Where the leads leave a servo motor for its power connector, they pass a round hole in cast iron, 24 mm across and about 17 deep. The connector above can be swivelled through 270°, which twists the leads.

We need a piece in that hole that keeps the leads off the iron and the twist off the winding below. Its datum is the hole's axis at the connector's seat; nothing may stand above the seat.

Four leads pass, each 3.2 mm over its insulation, and one sleeve, also 3.2, with the brake's two wires. They are pulled through before the connector is screwed on. The winding is of class F, up to 155 °C, and there may be some oil mist. The connector itself seals against coolant. Quantity: 2,000 a year.

This is a soft plug with five holes. Silicone stands 155 °C and grips insulation without cutting it. At 2,000 a year a rubber mould isn't worth its cost, so the part is cut from 6 mm sheet on a steel-rule die, with hollow punches for the leads.

It is 24.8 across, 0.8 more than the hole, so it holds by its own squeeze. The same squeeze tightens the 3.2 holes round the leads. The twist from the connector then stops here and isn't passed down to the winding.

The five holes are spread over the disc with at least 2.8 mm of rubber between them and to the edge, so no web tears as the leads are pulled through. The brake's sleeve has its own hole near one edge, apart from the power leads. Pushed in flush with the seat, the 6 mm disc leaves the rest of the hole free for the leads to bend.

The part in CadQuery (millimetres):

```python
"""Lead grommet. It keeps the leads off the iron, and the swivel's twist off the winding."""

import cadquery as cq

LEAD_HOLE_D = 24
GROMMET_L, GROMMET_FIT = 6, 0.8
POWER_LEAD_D, POWER_WAYS = 3.2, ((-4, -4.5), (-2, 5), (4, 3), (2, -5))  # where U, V, W and earth pass the grommet
BRAKE_WAY = (-8, 0)

grommet = (
    cq.Workplane("XY")
    .circle((LEAD_HOLE_D + GROMMET_FIT) / 2)
    .pushPoints([*POWER_WAYS, BRAKE_WAY])
    .circle(POWER_LEAD_D / 2)
    .extrude(-GROMMET_L)
)

result = grommet
```
